- The hull's half of a joint at which a drone's arm comes off by hand. Six per aircraft, 720 a year.
- Datum: end of the hull's tubular stub, positive outward. The stub is 0.8 mm aluminium, 62 outside and 60.4 inside, with four M3 screws entering radially at -20.
- The arm's spigot is 51.94 mm across, with a 49 × 1.5 O-ring at +17 that seals against the bore. Its flange, 57 mm across, seats at +22 and its tip reaches -14.7.
- A hand collar with an M60 × 2 thread between +13 and +22 pulls the flange home. Its plain skirt, 60.6 mm inside, reaches back to +2.5. It must not shake loose.
- An insulator with the contacts, 45.8 mm across with a 49 mm flange, seats at -16 facing outward. The tips of the four radial screws reach 2 mm into it and hold it when the arm is pulled off.
- A 3 × 5 mm dowel at -6 must stand about 1 mm into the bore to clock the arm.
- Load: 74 N across the arm, 372 mm out. Rain.

The arm's angle depends on bore, end face and thread being true to one another, so all three are turned in one chucking, from 6061-T6 tube, then anodised.

The rear 30 mm is 59.8 across and bonds into the stub with 0.3 mm of gap. The 27.5 N m of thrust puts about 3 MPa on the bond's ends (6 × 27,500 / (59.8 × 30²)). A 62 × 2 flange stops it at the stub's end.

Inside, a ring with a 46 mm bore from -24 to -16 does two jobs: it gives the radial screws 6.9 mm of thread, and its outer face seats the insulator. Behind it the bore opens to 57 to save weight.

Behind the thread a 56.4 mm neck, 4 mm wide, takes a 56 × 2.5 O-ring. It stands 0.4 mm proud of the collar's skirt all round, and its drag keeps the collar tight. The wall there is still 2.2 mm.

The part in FreeCAD (millimetres):

```python
"""Socket."""

import FreeCAD as App
import Part
from FreeCAD import Vector

SHELL_WALL = 0.8
STUB_ROWS = ((150, 46), (210, 46), (270, 46), (310, 45), (350, 39.5), (385, 32.5), (402, 31))  # from the centre, radius
STUB_R = STUB_ROWS[-1][1]
SPIGOT_D = 52
THREAD_D = 60
THREAD_FROM = 12
SOCKET_FACE, SOCKET_BACK, SOCKET_FLANGE_T, SOCKET_NECK_D = 22, -30, 2, 56.4
NECK_FROM = 8
SOCKET_D = 2 * (STUB_R - SHELL_WALL) - 0.6
SOCKET_RING, SOCKET_RING_D, SOCKET_BACK_BORE = (-24, -16), 46, 57
STUB_SCREW_S = -20
RADIAL_SCREWS = 4
KEY_S = -6
KEY_D = 3


def radial(radius, station):
    """Four places round a joint's z axis, each with z outward; the first is toward +x."""
    outward = App.Placement(Vector(radius, 0, station), App.Rotation(Vector(0, 1, 0), 90))
    return [App.Placement(Vector(0, 0, 0), App.Rotation(Vector(0, 0, 1), 360 * k / RADIAL_SCREWS)) * outward
            for k in range(RADIAL_SCREWS)]


def turned(*profile):
    """A solid of revolution about z through points (diameter, z)."""
    points = [Vector(d / 2, 0, z) for d, z in profile]
    face = Part.Face(Part.makePolygon(points + points[:1]))
    return face.revolve(Vector(0, 0, 0), Vector(0, 0, 1), 360)


def hole(place, diameter, depth):
    """A cutter that goes depth inward from a place and stands 2 proud of it."""
    return Part.makeCylinder(diameter / 2, depth + 2, Vector(0, 0, -depth)).transformed(place.toMatrix())


LEAD_IN = 0.5
SOCKET_OUTSIDE = ((SOCKET_D - 2 * LEAD_IN, SOCKET_BACK), (SOCKET_D, SOCKET_BACK + LEAD_IN), (SOCKET_D, 0), (2 * STUB_R, 0), (2 * STUB_R, SOCKET_FLANGE_T),
                  (THREAD_D, SOCKET_FLANGE_T), (THREAD_D, NECK_FROM), (SOCKET_NECK_D, NECK_FROM), (SOCKET_NECK_D, THREAD_FROM), (THREAD_D, THREAD_FROM),
                  (THREAD_D, SOCKET_FACE - 1.3), (THREAD_D - 2.6, SOCKET_FACE))
SOCKET_INSIDE = ((SPIGOT_D + 2 * LEAD_IN, SOCKET_FACE), (SPIGOT_D, SOCKET_FACE - 1.5), (SPIGOT_D, SOCKET_RING[1]), (SOCKET_RING_D, SOCKET_RING[1]),
                 (SOCKET_RING_D, SOCKET_RING[0]), (SOCKET_BACK_BORE, SOCKET_RING[0]), (SOCKET_BACK_BORE, SOCKET_BACK))
KEY_PLACE = radial(SOCKET_D / 2, KEY_S)[0]

socket = turned(*SOCKET_OUTSIDE, *SOCKET_INSIDE)
for place in radial(SOCKET_D / 2, STUB_SCREW_S):
    socket = socket.cut(hole(place, 3, 8))
socket = socket.cut(hole(KEY_PLACE, KEY_D, 8))

result = socket
Part.show(result)
```
